- Floor of a cutting machine's carriage; 300 a year; grit, heat. Room 343 x 407.
- Datum: x from rail centre, y from carriage front, underside z 0.
- Roller bushes: 16.95 spigots, 11 long, x ±152.15, y 45/365; 1 kN each, vertical.
- Upright beam support, 12 thick, back face y 252, square to the roller line: M6 at y 246, x ±20/±116/±143.
- Beam rollers, 30 x 14, x ±130, y 279, reach down to z 8.
- Swinging pinion, 26 across, (-78, 176); its M5 screws (-90, 228), (-78, 138), (-126, 134).
- M4: guards x ±159.5, y left 15/89/214/310/395, right 15/100/196/321/395; tray x -88.5/138.5, y 17/117; drivers y 385, x -100/12/22/134; bracket y 334, x 6/34; earths (-120, 100), (-135, 29), (-128, 325).
- Supply screw heads, 7.6 across, x -50/100, y 42/92.
- M3 board: x 44/144, y 136/216.
- M6 posts: (-119, 40), (-119, 370), (0, 297.5).
- M8 x 1 switch: (-119, 392).

Everything on the carriage is located from this plate, so hole positions matter more than the outline. I laser-cut it from 12 mm 6061-T6, 338 x 404, and drill, ream and tap the holes in one jig; only the pinion's 32 mm hole and the roller windows stay as cut.

The 12 mm leaves the 11 mm spigots 1 mm below the top, so a nut on top clamps the plate and not the spigot. It is also strong enough. The weakest line runs through the upright's screw holes at y 246, where each half keeps 169 - 3 x 6.6 = 149 mm of width. With a front roller's 1 kN acting 201 mm away, the stress is 201,000 / (149 x 12² / 6) = 56 MPa, and the alloy yields at about 240 MPa.

The beam rollers dip 4 mm into the plate, so each gets a 34 x 24 window. Two reamed 5 mm dowel holes, 200 apart, give the upright a fence at y 252. Its screws have 6.6 mm clearance holes, so the dowels set the squareness. Four 9 mm holes swallow the supply's screw heads.

The model, in CadQuery:

```python
"""Base plate."""

import cadquery as cq

SIDES = (-1, 1)
CLEAR_M6 = 6.6
MODULE = 1
RACK_H = 16
PINION_TEETH = 24
PINION_R = PINION_TEETH * MODULE / 2
ROD_SUNK = 2
X_ROLLER_W, X_ROLLER_BUSH_L = 14, 20
Y_ROLLER_REACH, Y_ROLLER_SEAT = 20.65, 17
X_DROP = X_ROLLER_BUSH_L + X_ROLLER_W / 2
PLATE_T = 12
RAIL_FLANK = 133.5
RAIL_ROD_X = RAIL_FLANK - ROD_SUNK
RAIL_RACK_X = -105
Y_POST_X = -119
Y_POST_YS = (40, 370)
SENSOR_D = 8
BEAM_Y = 270
BEAM_ROD_Y = 9
BEAM_STOP_Y = 27.5
BASE_W, BASE_INSET = 338, 3
Y_ROLLER_X, Y_ROLLER_YS = RAIL_ROD_X + Y_ROLLER_REACH, (45, 365)
SUPPORT_Y = BEAM_Y + BEAM_ROD_Y - X_DROP
SUPPORT_SCREW_XS = (-143, -116, -20, 20, 116, 143)
SUPPORT_DOWEL_X = 100
DOWEL_D = 5
PINION_HOLE = 32
X_ROLLER_X = 130
Y_MOTOR = (RAIL_RACK_X + RACK_H - MODULE + PINION_R, 176)
MOUNT_PIVOT = (-PINION_R, 52)
MOUNT_GUIDE = (0, -38)
MOUNT_ANCHOR = (17, -42)
SPRING_L = 60
ANCHOR_D = 5
FIXED_ANCHOR = (MOUNT_ANCHOR[0] - SPRING_L - ANCHOR_D, MOUNT_ANCHOR[1])
SUPPLY_AT = (25, 67)
SUPPLY_HOLES = (75, 25)
DRIVER_XS = (-44, 78)
DRIVER_Y = 385
DRIVER_HOLE_X = 56
TRAY_SCREWS = (113.5, 50)
BOARD_AT = (94, 176)
BOARD_HOLES = (50, 40)
EARTH_POINTS, Y_SENSOR_Y = [(-120, 100), (-135, 29), (-128, 325)], 392
X_SENSOR_X = 20
ANGLE_Y = 318
ANGLE_SCREWS = (14, 16)
HOUSE_W = 350
HOUSE_L = 410
HOUSE_T = 1.5
GUARD_X = HOUSE_W / 2 - HOUSE_T
GUARD_SCREW_IN = 14
GUARD_SCREW_YS = (15, 89, 214, 310, 395)


def corners(a, b, about=(0, 0)):
    return [(about[0] + i * a, about[1] + j * b) for i in SIDES for j in SIDES]


SUPPORT_MID = SUPPORT_Y - PLATE_T / 2
FENCE_POINTS = [(s * SUPPORT_DOWEL_X, SUPPORT_Y + DOWEL_D / 2) for s in SIDES]  # the support is pushed against two dowels, which square X to Y
MOUNT_POINTS = [(Y_MOTOR[0] + x, Y_MOTOR[1] + y) for x, y in (MOUNT_PIVOT, MOUNT_GUIDE, FIXED_ANCHOR)]
POST_POINTS = [(Y_POST_X, y) for y in Y_POST_YS] + [(0, BEAM_Y + BEAM_STOP_Y)]
GUARD_SCREWS = [(s * (GUARD_X - GUARD_SCREW_IN), y if s < 0 else HOUSE_L - y) for s in SIDES for y in GUARD_SCREW_YS]  # the right guard is the left one turned round
DRIVER_SCREWS = [(x + s * DRIVER_HOLE_X, DRIVER_Y) for x in DRIVER_XS for s in SIDES]
ANGLE_POINTS = [(X_SENSOR_X + s * ANGLE_SCREWS[0], ANGLE_Y + ANGLE_SCREWS[1]) for s in SIDES]
Y_ROLLERS = [(s * Y_ROLLER_X, y) for s in SIDES for y in Y_ROLLER_YS]

# diameter and points; tapped holes have their nominal diameter
BASE_HOLES = [
    (Y_ROLLER_SEAT, Y_ROLLERS),  # bush seats
    (DOWEL_D, FENCE_POINTS),  # dowels
    (CLEAR_M6, [(x, SUPPORT_MID) for x in SUPPORT_SCREW_XS] + POST_POINTS),  # support and post screws
    (9, corners(*SUPPLY_HOLES, SUPPLY_AT)),  # room for the supply's screw heads
    (5, MOUNT_POINTS),  # motor plate and its spring
    (4, GUARD_SCREWS + corners(*TRAY_SCREWS, SUPPLY_AT) + DRIVER_SCREWS + ANGLE_POINTS + EARTH_POINTS),  # guards, tray, drivers, bracket, earth
    (3, corners(*BOARD_HOLES, BOARD_AT)),  # board standoffs
    (SENSOR_D, [(Y_POST_X, Y_SENSOR_Y)]),  # home switch
    (PINION_HOLE, [Y_MOTOR]),
]

plate = (
    cq.Workplane("XY")
    .center(0, HOUSE_L / 2)
    .box(BASE_W, HOUSE_L - 2 * BASE_INSET, PLATE_T, centered=(True, True, False))
    .edges("|Z")
    .fillet(4)
)

for s in SIDES:
    window = (
        cq.Workplane("XY")
        .center(s * X_ROLLER_X, BEAM_Y + BEAM_ROD_Y)
        .box(34, 24, PLATE_T, centered=(True, True, False))
        .edges("|Z")
        .fillet(4)
    )
    plate = plate.cut(window)

for d, points in BASE_HOLES:
    plate = plate.cut(cq.Workplane("XY").pushPoints(points).circle(d / 2).extrude(PLATE_T))

# lead-in of the bush seats
result = (
    plate.faces("<Z")
    .edges("%CIRCLE")
    .filter(lambda e: abs(e.radius() - Y_ROLLER_SEAT / 2) < 0.01)
    .chamfer(0.4)
)
```
